A robot's frame is closed from above by a deck that covers the wiring and holds a charging plug in a stick-on clip. Positions are from the deck's middle, x forward.

- It rests on a metal ledge at each end, from x 83 outward.
- Four posts, 5 mm hexagons with M3 studs, stand on it at x ±88, y ±56 and screw into the ledges. Each is tightened to 0.1 N m and brings down 48 N.
- The studs allow up to 3 mm of thickness.
- Spare M3 threads in the ledges at x ±88, y ±45 must stay usable with 5.6 mm screw heads.
- The tyres' inner faces are at y ±69.
- The charging lead rises at x 38, y 38. Customers' leads may come up in any quarter.

1,000 a year.

The deck carries little itself but is squeezed under the posts. Tightening gives about 100/(0.2 × 3) = 167 N, and the load adds 48 N. On the 12.6 mm² of post that bears around a 3.4 mm hole, this makes 17 MPa, which 2 mm acrylic bears. The sheet is smoked and laser cut, with no tooling.

It measures 184 × 132 mm, which keeps it 3 mm from the tyres. A bay 96 wide and 10 deep in each end uncovers the spare threads and leaves four corner tabs under the posts. Four windows, 15 × 24 mm, let leads up in each quarter; the charging lead uses one of them. The long edges have bays 96 long and 8 deep. Inside corners are rounded, since acrylic cracks from sharp ones.

The part in FreeCAD (millimetres):

```python
"""Deck."""

import FreeCAD as App
import Part
from FreeCAD import Vector

M3_CLEAR = 3.4
ACRYLIC_T = 2
POST_X, POST_Y = 88, 56
DECK_L, DECK_W, DECK_R = 184, 132, 4
DECK_SIDE_BAY, DECK_SIDE_DEPTH, DECK_SIDE_R = 96, 8, 8
DECK_END_BAY, DECK_END_DEPTH = 96, 10
WINDOW_X, WINDOW_Y, WINDOW_L, WINDOW_W = 38.5, 30, 15, 24


def centred_box(length, width, x=0, y=0):
    return Part.makeBox(length, width, ACRYLIC_T, Vector(x - length / 2, y - width / 2, 0))


def round_corners(shape, radius):
    upright = [e for e in shape.Edges if e.BoundBox.ZLength > ACRYLIC_T / 2]
    return shape.makeFillet(radius, upright)


deck = centred_box(DECK_L, DECK_W)
for side in (-1, 1):
    deck = deck.cut(centred_box(2 * DECK_END_DEPTH, DECK_END_BAY, side * DECK_L / 2))
deck = round_corners(deck, DECK_R)

cutters = []
for sy in (-1, 1):
    bay = centred_box(DECK_SIDE_BAY, 2 * DECK_SIDE_DEPTH + 2, 0, sy * (DECK_W + 2) / 2)
    cutters.append(round_corners(bay, DECK_SIDE_R))
    for sx in (-1, 1):
        window = centred_box(WINDOW_L, WINDOW_W, sx * WINDOW_X, sy * WINDOW_Y)
        cutters.append(round_corners(window, DECK_R))
        cutters.append(Part.makeCylinder(M3_CLEAR / 2, ACRYLIC_T, Vector(sx * POST_X, sy * POST_Y, 0)))

for cutter in cutters:
    deck = deck.cut(cutter)

result = deck.removeSplitter()
Part.show(result)
```
